Left flank of a toy rover, coloured and see-through; it carries an arm. Coordinates in mm: x outward from the middle, (y rearward, z up).

- Gearbox wall: x 10; x 13 below z 19.7, y −12 to 0. Six-sided 2 mm holes at (−17,20.5), (24,37.5). Bosses: Ø5.6 at A (−1.5,36.5) to x 12.9, at B (−12.5,29.5) to 12.7; Ø6.8 at (9,25) to 11.5.
- Pins: A neck Ø4.4, B shank Ø2.9; flange and shoulder at x 15.1.
- Nose: flank x 12.5, ahead of y −23. Covers start at z 41.1, ahead of y −10 at 39.9.
- Carrier: face x 14.2, 2 mm hole at (33.6, 21.6); hook 3 wide at y 19, reaching z 13.2.
- Leg on B, 37° down: channel 5 wide, x 15.3–16.4; stop at ±10°, 2 N.
- Arm at (−14.6, 36.8): bore 4.6 to x 23.9, O-ring 3×1; 60° lug, radius 4.8, 35° above forward; stops −15°, +100°.
- Fairing: peg Ø2.1 at (−4.8, 31.5), seat x 14.
- Salt cell's bay, under the tail: out to x 14, up to z 14.7, behind y 33.5.
- 100,000 yearly.

A see-through flank with pegs and an axle on it needs a tough clear plastic, so I mould it in polycarbonate. That material cracks under lasting tension. Its own pegs, 2.08 mm, are therefore squeezed in the neighbours' holes, while pins A and B and the fairing's peg pass through loose sockets.

The skin is 1.2 mm. Two raised panels reach x 14, hollow behind; the front one makes room for the gearbox's boss at B. A hollow boss covers the one at A.

The leg's stop is a 2.4 mm peg standing 7.5 mm from pin B in the leg's channel: (5 − 2.4) / 2 = 1.3 mm of free way, and 1.3 / 7.5 gives 10 degrees.

The arm turns on a 4.4 mm stub with a 3.04 mm seat for the O-ring at its tip. A vent runs through, 1.2 mm wide at the tip, so that the ring shuts no air in. Two 40 degree keys beside the stub meet the arm's lug at the ends of its swing. The lower edge is notched 3.6 mm wide for the carrier's hook.

CAD program (CadQuery, mm):

```python
"""Shell left."""

import cadquery as cq
from math import atan2, cos, degrees, radians, sin, tan

WALL = 1.2
DRAFT = 1.0  # degrees: walls
CRUSH = 0.08  # a round peg over the flats of its six-sided hole: more than the mouldings scatter, less than splits the boss
PLAY = 0.2  # a running fit
GAP = 0.1
LEAD = 0.3  # lead-in chamfer
SEAT = 3  # so deep a hole stays straight, to grip
PEG, PEG_LONG, BOSS = 2.0, 2.8, 4.2
WHEEL_R = 13
FRONT_AXLE = (-34.5, WHEEL_R)
CROSS_SHAFT = (9, 25)
LEG_PIVOT = (-12.5, 29.5)
ARM_PIVOT = (-14.6, 36.8)
LEG_SWING = 10  # each way
ARM_RANGE = (-15, 100)  # above level, between the shell's two keys


def toward(start, length, angle):
    """The point that lies a length from start, at an angle from the first axis."""
    return start[0] + length * cos(radians(angle)), start[1] + length * sin(radians(angle))


def bearing(start, end):
    return degrees(atan2(end[1] - start[1], end[0] - start[0]))


BOX_X = 10
SHELL_X = 11.3
PANEL_X = 14
SOCKET_X = 15.1
SHELL_IN = BOX_X + GAP
LEG_IN = 15.3
CARRIER_IN = 14.2
SKIRT_X = 18.8
JOURNAL_BOSS = 6.8
HOOK_AT, HOOK_WIDE, HOOK_THICK, HOOK_BARB = (19, 11.3), 3, 1.2, 0.7  # the carrier's snap hook, by its lower edge
LEG_WAY = bearing(LEG_PIVOT, FRONT_AXLE)
LEG_CHANNEL = 5
CHANNEL_DEEP = 1.1
LEG_STOP_R = 7.5
LEG_STOP = toward(LEG_PIVOT, LEG_STOP_R, LEG_WAY)
LEG_STOP_D = LEG_CHANNEL - 2 * LEG_STOP_R * sin(radians(LEG_SWING))
PIN_BORE, PIN_NECK, PIN_HEX = 4.6, 2.2, 3.0
SHELL_PIN = (-1.5, 36.5)
STUB_D = 4.4
STUB_END = 22.5
RING_BORE = 3
RING_ROOM = 1.4
VENT_D = 1.1  # through the stub, so that the ring shuts no air in the sleeve
KEY_R, KEY_ARC, LUG_ARC, LUG_WAY = 4.7, 40, 60, 145  # the stops; where the lug points when the arm is level
FAIRING_POST = (-4.8, 31.5)
BOX_FRONT = -23
BOX_REAR = 41
BULKHEAD = (28.8, 14.8)  # the gearbox steps up over the salt cell's bay, which so lies outside it
BOX_DOWELS = [(-17, 20.5), (24, 37.5)]
REAR_EAR = (33.6, 21.6)
SHELL_TOP, BAND_LOW, BAND_END, NOSE_X = 41, 39.9, -9.8, 12.5


def side(x, at=(0, 0)):
    """Seen from the left: (y, z)."""
    return cq.Workplane("YZ", origin=(x, *at))


def outline(plane, points):
    return plane.polyline(points).close()


def oblong(plane, u0, u1, v0, v1):
    return plane.center((u0 + u1) / 2, (v0 + v1) / 2).rect(u1 - u0, v1 - v0)


def disc(plane, d):
    return plane.circle(d / 2)


def drafted(sketch, long, taper):
    """An outline extruded to the left with draft, its corners kept sharp."""
    foot = sketch.val()
    top = foot.offset2D(-long * tan(radians(taper)), "intersection")[0].translate(cq.Vector(long, 0, 0))
    return cq.Workplane(obj=cq.Solid.makeLoft([foot, top]))


def sector(plane, inner, outer, arc, middle):
    a, b = [[toward((0, 0), r, middle + k * arc / 2) for k in (-1, 0, 1)] for r in (inner, outer)]
    return plane.moveTo(*a[0]).threePointArc(a[1], a[2]).lineTo(*b[2]).threePointArc(b[1], b[0]).close()


def spun(x, at, profile):
    """A profile of (radius, height) revolved about the side plane's normal."""
    points = [(height, radius) for radius, height in profile]
    return cq.Workplane("XY", origin=(x, *at)).polyline(points).close().revolve(360, (0, 0, 0), (1, 0, 0))


def peg(x, at, d, long):
    """A round peg with a lead-in; a negative length stands against the plane's normal."""
    way = 1 if long > 0 else -1
    return spun(x, at, [(0, 0), (d / 2, 0), (d / 2, long - way * LEAD), (d / 2 - LEAD, long), (0, long)])


def socket(x, at, d, deep):
    """A hole with a lead-in at its mouth, which lies in the plane."""
    way = 1 if deep > 0 else -1
    return spun(x, at, [(0, 0), (d / 2 + LEAD, 0), (d / 2, way * LEAD), (d / 2, deep), (0, deep)])


def peg_hole(x, at, d, deep):
    """Six-sided, so that a round peg beds into the flats without splitting the boss."""
    way = 1 if deep > 0 else -1
    mouth = spun(x, at, [(0, 0), (d / 2 + LEAD, 0), (d / 2 - GAP, way * (LEAD + GAP)), (0, way * (LEAD + GAP))])
    return side(x, at).polygon(6, d / cos(radians(30))).extrude(deep).union(mouth)


def hook_way(x):
    """The room that the hook takes while its barb rides over the gearbox's sill."""
    return oblong(side(x, HOOK_AT), -HOOK_WIDE / 2 - 0.3, HOOK_WIDE / 2 + 0.3, -GAP, HOOK_THICK + HOOK_BARB + PLAY)


PIN_SEAT = SOCKET_X - PIN_NECK

SHELL = [(BOX_FRONT, BAND_LOW - GAP), (BOX_FRONT, 28.4), (-21.2, 26.5), (-20.5, 19), (-14.5, 11.5), (-12.6, 11.5), (-8.8, 20.1), (-1.5, 20.1), (0.4, 18), (0.4, 13), (31, 13), (33, BULKHEAD[1] + GAP),
         (38.3, BULKHEAD[1] + GAP), (BOX_REAR, 19), (BOX_REAR, SHELL_TOP), (BAND_END + 1.2, SHELL_TOP), (BAND_END + GAP, BAND_LOW - GAP)]
FRONT_PANEL = [(-26, 39.1), (-26, 30.4), (-21, 27), (-19.5, 28), (-16, 25.2), (-8, 25.2), (-3.3, 29.3), (-7, 33), (-6.3, 34.4), (-9.4, 38.8), (-11.4, BAND_LOW - GAP), (-21.3, BAND_LOW - GAP), (-21.8, 39.1)]
REAR_PANEL = [(5.5, SHELL_TOP), (5.5, 32.5), (13.5, 30), (17, 17), (38, 17), (BOX_REAR, 21), (BOX_REAR, SHELL_TOP)]
NOSE_LAP = NOSE_X + 0.15


def make_shell_left():
    high = PANEL_X - SHELL_IN
    shell = outline(side(SHELL_IN), SHELL).extrude(SHELL_X - SHELL_IN)
    # Two raised panels and the boss of the pin, hollow behind
    for panel in (FRONT_PANEL, REAR_PANEL):
        shell = shell.union(drafted(outline(side(SHELL_IN), panel), high, 2))
    shell = shell.union(disc(side(SHELL_IN, SHELL_PIN), 8.2).extrude(SOCKET_X - SHELL_IN, taper=2))
    for panel in (FRONT_PANEL, REAR_PANEL):
        shell = shell.cut(outline(side(SHELL_IN), panel).offset2D(-WALL, "intersection").extrude(high - WALL))
    shell = (
        shell.cut(oblong(side(SHELL_IN), -30, BOX_FRONT, 20, 45).extrude(NOSE_LAP - SHELL_IN))
        .cut(disc(side(SHELL_IN, SHELL_PIN), 6.2).extrude(PIN_SEAT + GAP - SHELL_IN))
        .cut(socket(SOCKET_X, SHELL_PIN, PIN_BORE, -3))
        .cut(disc(side(SHELL_IN, CROSS_SHAFT), JOURNAL_BOSS + 0.8).extrude(WALL))
        .cut(hook_way(SHELL_IN).extrude(WALL))  # a notch in the lower edge for the carrier's hook
    )
    # Armour plates on the rear panel, and two lugs on its rear edge
    for plate in ([(7.5, 40.5), (7.5, 38.2), (40.3, 38.2), (40.3, 40.5)],
                  [(25.5, 37.2), (23.3, 33.6), (24.2, 31.6), (34.2, 31.6), (35.8, 37.2)],
                  [(7.5, 37.2), (7.5, 33.2), (14.5, 31), (15.3, 28), (21.5, 28), (23, 31.3), (22.1, 33.7), (24.2, 37.2)],
                  [(36.9, 37.2), (35, 30.6), (26, 30.6), (23, 25), (39.6, 25), (39.6, 37.2)]):
        shell = shell.union(outline(side(PANEL_X - 0.3), plate).extrude(0.45))
    r = 0.4
    for z in (22.5, 32.3):
        lug = oblong(side(SHELL_IN), BOX_REAR - 0.5 + r, BOX_REAR + 1 - r, z + r, z + 4.7 - r).offset2D(r)
        shell = shell.union(drafted(lug, high, DRAFT))
    # Hexagonal socket, through which the leg's pin passes without strain; and the leg's stop
    shell = (
        shell.union(disc(side(PANEL_X, LEG_PIVOT), 6.6).extrude(SOCKET_X - PANEL_X))
        .cut(peg_hole(SOCKET_X, LEG_PIVOT, PIN_HEX, -SEAT))
        .union(disc(side(SHELL_IN, LEG_STOP), 4.4).extrude(high + 0.3, taper=2))
        .union(peg(PANEL_X + 0.3, LEG_STOP, LEG_STOP_D, LEG_IN + CHANNEL_DEEP - PLAY - PANEL_X - 0.3))
        .cut(disc(side(SHELL_IN, LEG_STOP), 2).extrude(high - 1))
    )
    # The arm's stub axle, with a seat for its friction ring and a key at each end of its swing
    r, seat, tip = STUB_D / 2, RING_BORE / 2 + 0.02, STUB_END + RING_ROOM - GAP
    shell = shell.union(spun(0, ARM_PIVOT, [(0, SHELL_IN), (2.8, SHELL_IN), (2.8, PANEL_X - 0.5), (r + 0.05, PANEL_X - 0.5), (r - 0.04, STUB_END - 0.2), (r - 0.2, STUB_END), (seat, STUB_END), (seat, tip - 0.2),
                                            (seat - 0.2, tip), (0, tip)]))
    for lift, way in zip(ARM_RANGE, (1, -1)):
        middle = LUG_WAY - lift + way * (LUG_ARC + KEY_ARC) / 2
        ends = [sector(side(x, ARM_PIVOT), 1.6, KEY_R - less, KEY_ARC - 30 * less, middle).val() for x, less in ((PANEL_X - 0.3, -0.04), (SKIRT_X - 0.4, 0.04))]
        shell = shell.union(cq.Workplane(obj=cq.Solid.makeLoft(ends, True)))
    shell = shell.cut(spun(0, ARM_PIVOT, [(0, SHELL_IN), (1.1, SHELL_IN), (1, SKIRT_X), (VENT_D / 2, SKIRT_X), (VENT_D / 2 + 0.05, tip), (0, tip)]))
    # The fairing's socket, and the pegs
    shell = (
        shell.union(disc(side(SHELL_IN, FAIRING_POST), BOSS + 0.2).extrude(high - 0.5))
        .cut(socket(PANEL_X, FAIRING_POST, PEG + CRUSH + 0.15, -high))
        .union(disc(side(SHELL_IN, BOX_DOWELS[1]), 3.6).extrude(high - 0.5))
    )
    for at in BOX_DOWELS:
        shell = shell.union(peg(SHELL_IN, at, PEG + CRUSH, -PEG_LONG))
    return shell.union(peg(PANEL_X, REAR_EAR, PEG + CRUSH, CARRIER_IN + 2 - PANEL_X))


result = make_shell_left()
```
